A humanoid robot's waist and hip-yaw drives each end in a round drive board that needs closing in. Design the end cover. Heights count outward from the end shield's face.
- End shield: 96 mm outside diameter. Four M3 cap screws on a 90.5 mm circle, at 45° to the plugs' middle line, pass through the cover and clamp the whole drive.
- Board: 78 mm diameter, 1.6 mm thick, lying on the shield. It must be held by its edge only; parts fill it to 75 mm diameter.
- Three transistor pairs, 2.6 mm high and 29.5 mm from the axis, shed heat into the cover through soft pads about 4 mm thick.
- Two sockets, 16 mm wide and 10 mm deep, centred 31.5 mm from the axis and 20° to each side of the middle line, end at 8 mm. Their plugs lie outward, from 3.2 to 8 mm.
- A bush of 22.08 mm diameter is pressed in on the axis.
- Indoor use. 150 a year.

The cover has to clamp, shed heat and let two plugs out, all within the sockets' 8 mm height. I turn it from 7075 bar, which conducts heat well, and mill the windows afterwards.

A recess 78.2 mm wide and 2.1 mm deep takes the board. Behind it the bore narrows to 75.6 mm, so a 1.3 mm ledge faces the board's edge. A 1 mm ring of soft silicone foam, stuck to the ledge, presses the board onto the shield. A 1.6 mm circuit board comes 1.44 to 1.76 mm thick: in a recess of just 1.6 mm it would lie up to 0.16 mm loose, or keep the rim as far off the shield. Here it squeezes the foam to between 0.34 and 0.66 mm. The end wall is 1.5 mm thick, which puts its inside at 6.5 mm and leaves 3.9 mm for the pads.

The rim is 3 mm thick under the screw heads. Inside the screws the cover rises as an 84.4 mm drum, 0.3 mm clear of the heads, which end at 6 mm, below the cover's end. Each window is 16.4 mm wide and starts at the rim's top, so the plug lies on the rim with 0.2 mm to spare. The 22 mm hole grips the bush by 0.08 mm.

The part in CadQuery (millimetres):

```python
"""Module cover B. Clamps the drive board by its rim. The end shield's face lies at z = -56, and the cover rises from it toward -z, to -64.
The skirt and the bearing stub belong to another drive's cover, and are switched off here."""

import cadquery as cq

CLEAR = {2: 2.4, 2.5: 2.9, 3: 3.4, 4: 4.5, 5: 5.5, 6: 6.6, 8: 9}  # ISO 273, medium
CAP_HEAD = {2: (3.8, 1.5), 2.5: (4.5, 2), 3: (5.5, 2.5), 4: (7, 3), 5: (8.5, 4), 6: (10, 5)}  # ISO 4762: diameter, key

# two sockets stand on each drive board, this angle to either side of -y: the bus comes in by one and goes on by the other
socket_w, socket_depth, socket_r, socket_angle = 16, 10, 31.5, 20
tube, board, cover_height = 17, 78, 8

WEB = 2.5  # bulkhead of housing and shield, and the height of the housing's bearing boss
SHIELD_SPIGOT = 2
SHIELD_RIM = 3.5
COVER_RIM = 3
COVER_END = 1.5
BOARD_LEDGE = 1.2
BOARD_RECESS = 2.1  # takes the thickest board, 1.76, and a 1 mm ring of soft silicone foam that is stuck to the ledge
TUBE_BUSH_WALL = 2.5
SOCKET_PLAY = 0.2
SOCKET_CORNER = 1.8

d = 96  # outside diameter
seat = 12  # from the output face to the face that it bears on
flange = 10  # width of the ring gear behind that face
tie_circle, tie_thread, tie_count = 90.5, 3, 4
motor_length = 24
SIDES = (1, -1)

gear_end = -seat - flange
shield_top = gear_end - WEB - motor_length - 2
top = shield_top - SHIELD_SPIGOT - SHIELD_RIM
end = top - cover_height
dome = tie_circle - CAP_HEAD[tie_thread][0] - 0.6
room = board - 2 * BOARD_LEDGE
bore = tube + 2 * TUBE_BUSH_WALL

# (diameter, z)
profile = [
    (board + 0.2, top),
    (d, top),
    (d, top - COVER_RIM),
    (dome, top - COVER_RIM),
    (dome, end + 0.8),
    (dome - 1.6, end),
    (bore, end),
    (bore, end + COVER_END),
    (room, end + COVER_END),
    (room, top - BOARD_RECESS),
    (board + 0.2, top - BOARD_RECESS),
]
cover = (
    cq.Workplane("XZ")
    .polyline([(diameter / 2, z) for diameter, z in profile])
    .close()
    .revolve(360, (0, 0), (0, 1))
)

ties = (
    cq.Workplane("XY", origin=(0, 0, top))
    .polarArray(tie_circle / 2, 45, 360, tie_count)
    .circle(CLEAR[tie_thread] / 2)
    .extrude(-COVER_RIM)
)
cover = cover.cut(ties)

# the windows run out through the side of the dome
w, depth = socket_w / 2 + SOCKET_PLAY, socket_depth / 2 + SOCKET_PLAY
window = (
    cq.Workplane("XY", origin=(0, -socket_r, top - COVER_RIM))
    .center(0, (depth - d / 4) / 2)
    .rect(2 * w, depth + d / 4)
    .extrude(-(cover_height - COVER_RIM))
    .edges("|Z")
    .fillet(SOCKET_CORNER + SOCKET_PLAY)
)
for which in SIDES:
    cover = cover.cut(window.rotate((0, 0, 0), (0, 0, 1), which * socket_angle))

result = cover
```
